The bottom of a show drone is a door that crews open at every battery change, and its joint with the lamp shade above needs a seal that also pushes the shade up against its stops. The seal lies in the door's tray, an octagon with rounded corners, 45.4 mm over the axis faces and 56.6 mm over the diagonals inside, and bears on a flat ledge 2.7 mm above the tray's floor, whose opening is 38.6 mm across. Four bosses of 5.4 mm stand 17.5 mm from the centre on the axes, in notches of the ledge that reach out to 20.4 mm from the centre, and a circuit board 21 mm wide and 35.4 mm long fills the middle. Expect rain splashes, -20 to 50 °C and 20,000 a year.

Sealing and pushing at once takes a soft part with some travel, so I use a ring of self-adhesive foam, 4 mm thick and squeezed to 2.7 mm. The 1.3 mm of squeeze takes up the tolerances of both mouldings and keeps the shade on its stops.

The ring is 45.1 mm across, 0.15 mm clear of the tray on each side, and 4.1 mm wide. About 3.2 mm of that width bears on the ledge. Its inner edge clears the end of the circuit board by 0.7 mm.

The bosses would stand on the foam, so four notches 6.4 mm wide go round them; 2.1 mm of foam remains outside each.

A steel-rule die cuts ring and notches together. The ring sticks to the door and comes away with it. How well it recovers after many openings is to be tested.

The model, in OpenSCAD:

```openscad
// Base gasket.

$fn = 96;

PLAY = 0.15;
WAIST_LOW = 68.5;
LIP_WALL = 1;
GASKET_GAP = 1;
SHELL_WALL = 1.25;
DIFFUSER_TOP = WAIST_LOW - GASKET_GAP;
DIFFUSER_ROWS = [[9.4, 25.2, 30.8, 10], [37, 32.9, 33.3, 3.5], [64.6, 40.6, 34.8, 2.4], [DIFFUSER_TOP, 40.7, 35.5, 2]];
BASE_GASKET = 4;
BASE_GASKET_WIDE = 4.1;
BASE_LIP = SHELL_WALL + 0.25;
BOSS_NOTCH = [6.4, 20.4, 1.5];  // wide, how far out, and its corner

function octagon_side(half, diag) = diag * sqrt(2) - half;

function octagon_corners(half, diag) =
    let (side = octagon_side(half, diag))
    [[half, -side], [half, side], [side, half], [-side, half], [-half, side], [-half, -side], [-side, -half], [side, -half]];

module octagon(half, diag, corner) {
    offset(r = corner)
        offset(delta = -corner)
            polygon(octagon_corners(half, diag));
}

// The arc of a bend at p, on the way from a to b.
function bend(a, p, b, radius) =
    let (
        u = (a - p) / norm(a - p),
        v = (b - p) / norm(b - p),
        half_angle = acos(u * v) / 2,
        centre = p + (u + v) / norm(u + v) * radius / sin(half_angle),
        from = p + u * radius / tan(half_angle) - centre,
        start = atan2(from[1], from[0]),
        sweep = sign(u[1] * v[0] - u[0] * v[1]) * (180 - 2 * half_angle),
        steps = ceil(abs(sweep) / 360 * $fn)
    )
    [for (i = [0 : steps]) centre + radius * [cos(start + sweep * i / steps), sin(start + sweep * i / steps)]];

// A flat figure through (x, y, radius) bends.
module bent(points) {
    n = len(points);
    xy = [for (p = points) [p[0], p[1]]];
    polygon([for (i = [0 : n - 1]) each bend(xy[(i + n - 1) % n], xy[i], xy[(i + 1) % n], points[i][2])]);
}

// The outline where diffuser and base meet.
module lower_rim(inset = 0) {
    row = DIFFUSER_ROWS[0];
    octagon(row[1] - inset, row[2] - inset, row[3] - inset);
}

BASE_TRAY = BASE_LIP + LIP_WALL;
BASE_GASKET_INSET = BASE_TRAY + PLAY;

// The corners of the opening in the diffuser's ledge or the base's gasket, which is notched round the cradle's bosses.
function lower_opening(inset) =
    let (
        half = DIFFUSER_ROWS[0][1] - inset,
        diag = DIFFUSER_ROWS[0][2] - inset,
        corner = DIFFUSER_ROWS[0][3] - inset,
        wide = BOSS_NOTCH[0],
        reach = BOSS_NOTCH[1],
        radius = BOSS_NOTCH[2],
        side = octagon_side(half, diag),
        quarter = [
            [half, -side, corner],
            [half, -wide / 2, 0.5],
            [reach, 0.9 - wide / 2, radius],
            [reach, wide / 2 - 0.9, radius],
            [half, wide / 2, 0.5],
            [half, side, corner]
        ]
    )
    [for (t = [[1, 0], [0, 1], [-1, 0], [0, -1]], p = quarter)
        [p[0] * t[0] - p[1] * t[1], p[0] * t[1] + p[1] * t[0], p[2]]];

thickness = BASE_GASKET;

linear_extrude(height = thickness)
    difference() {
        lower_rim(BASE_GASKET_INSET);
        bent(lower_opening(BASE_GASKET_INSET + BASE_GASKET_WIDE));
    }
```
